Two kinds of small gearbox in a robot vacuum start from the same 2 mm motor shaft, knurled up to 2.02 mm and ending 9 mm from the motor's face. One pinion must serve both. It drives plastic gears of module 0.5 and 20° pressure angle, their profiles shifted inward by 0.4 of the module: 44 teeth at 13.5 mm centre distance, 4.6 to 7.6 mm from the motor's face, and 60 teeth at 17.5 mm, 4.4 to 7.2 mm from it. It turns at 4,800 rpm in both directions with 2.5 mN m, and up to 9 mN m when a wheel jams. The boxes are greased and closed. Plan for 600,000 a year.

Both centre distances lead to 10 teeth: 2 × 13.5 / 0.5 − 44 and 2 × 17.5 / 0.5 − 60. At 20° so few teeth would be undercut, so I shift the profile outward by 0.4 of the module, as much as the gears' profiles are shifted inward, and the centre distances hold. The tips grow to 6.4 mm and the roots to 4.15 mm, which leaves 1.07 mm of metal round the bore.

That thin ring has to hold a press fit for life, and plastic would creep and slip. Free-cutting brass holds it, machines fast and runs well against plastic. The bore is a plain 2.0 mm; the shaft's knurl does the gripping.

A length of 5 mm covers both gears with spare at each end, so its place on the shaft needn't be exact. The blank is turned from 7 mm bar and the teeth are hobbed straight through, with no flange in the cutter's way.

CAD program (OpenSCAD, mm):

```openscad
// Motor pinion.

$fn = 96;

WHEEL_STAGES = [[0.5, 10, 44], [0.6, 13, 52], [0.8, 13, 45]];   // module, pinion, wheel: 61 to 1
PIN_D = 2;
PINION_L = 5;

stage = WHEEL_STAGES[0];
bore = PIN_D;
length = PINION_L;
eps = 0.01;

function polar(r, angle) = r * [cos(angle), sin(angle)];

// Points on the arc from a through b to c, less than half a turn.
function arc(a, b, c, steps = 12) =
    let (
        u = b - a,
        v = c - a,
        centre = a + [v.y * (u * u) - u.y * (v * v), u.x * (v * v) - v.x * (u * u)] / (2 * cross(u, v)),
        p = a - centre,
        q = c - centre,
        sweep = atan2(cross(p, q), p * q),
        start = atan2(p.y, p.x)
    )
    [for (i = [0 : steps]) centre + polar(norm(p), start + sweep * i / steps)];

function shift_of(count) = count < 17 ? 0.4 : 0;

// Involute of a pressure angle, in degrees.
function involute(a) = tan(a) * 180 / PI - a;

// A 20 degree involute gear with a tooth on +x.
module teeth(m, count, shift, backlash = 0.06) {
    pitch = m * count / 2;
    press = 20;
    base = pitch * cos(press);
    root = pitch - m * (1.25 - shift);
    tip = pitch + m * (1 + shift);
    foot = root > base - 0.1 ? root : base;
    mid = (foot + tip) / 2;

    function half(r) =
        (90 + (2 * shift * tan(press) - backlash / m) * 180 / PI) / count
        + involute(press) - involute(acos(min(1, base / r)));
    function at(r, side, k) = polar(r, 360 * k / count + side * half(r));

    polygon([
        for (k = [0 : count - 1]) each [
            if (foot > root) at(root, -1, k),
            each arc(at(foot, -1, k), at(mid, -1, k), at(tip, -1, k)),
            each arc(at(tip, 1, k), at(mid, 1, k), at(foot, 1, k)),
            if (foot > root) at(root, 1, k)
        ]
    ]);
}

module pinion_teeth(stage) {
    teeth(stage[0], stage[1], shift_of(stage[1]));
}

difference() {
    linear_extrude(height = length)
        pinion_teeth(stage);
    translate([0, 0, -eps])
        cylinder(d = bore, h = length + 2 * eps);
}
```
